Our small floor robot drags a damp cloth behind it. The cloth has to wipe a strip at least 100 mm wide, and the user peels it off and washes it.

It is held from above by two strips of hook-and-loop tape, each 100 x 10 mm, lying across the robot with their centre lines 28 mm apart. The loop half is sewn to the cloth. A stiff plate, made to the cloth's outline, backs it and presses it on the floor with about 0.5 N. The rear wheels stand to the left and right, 122 mm apart on their inner sides, and must not catch the cloth.

The cloth may drag with no more than about 0.25 N at 0.22 m/s, over tiles and smooth wood. One cloth goes with each of 200,000 robots a year.

The drag allowed is half the pressing force, so the cloth must slide easily when damp and have no thick seams. Needled microfibre felt does this. Its cut edge doesn't fray, so it is die cut and needs no hem, which would otherwise carry most of the pressure.

It is 110 mm wide. That covers the 100 mm strip with some loss at the edges, leaves 5 mm beyond the tape at each end, and clears each wheel by 6 mm.

Along the robot, the two tapes span 38 mm. At 46 mm the cloth covers them with 4 mm to spare, so no tape touches the floor. Over this area 0.5 N is about 100 Pa, a light wipe for dust and fresh spots, not for dried dirt.

The felt is 1.5 mm thick, which holds some water and takes the tape's stitches. Its corners have a radius of 4 mm, so that they don't fold under.

The model, in build123d:

```python
"""Mop cloth."""

from build123d import *

DRAFT = 1.0
CLOTH_W = 110
CLOTH_L = 46
CLOTH_T = 1.5


def oblong(w, h, r=0.0, *places):
    with BuildSketch() as sketch:
        with Locations(*(places or [(0, 0)])):
            RectangleRounded(w, h, r) if r else Rectangle(w, h)
    return sketch.sketch


def rise(shape, z0, z1, draft=DRAFT, mode=Mode.ADD):
    """Extrudes a sketch from z0 up or down to z1, narrowing by the draft."""
    faces = [f if f.normal_at().Z > 0 else -f for f in shape.faces()]
    prism = extrude(faces, abs(z1 - z0), taper=draft, mode=Mode.PRIVATE)
    prism = Pos(0, 0, z0) * (prism if z1 > z0 else prism.mirror(Plane.XY))
    if BuildPart._get_context() and mode != Mode.PRIVATE:
        add(prism, mode=mode)
    return prism


shape = oblong(CLOTH_W, CLOTH_L, 4)
thickness = CLOTH_T

with BuildPart() as part:
    rise(shape, 0, thickness, 0)

result = part.part
```
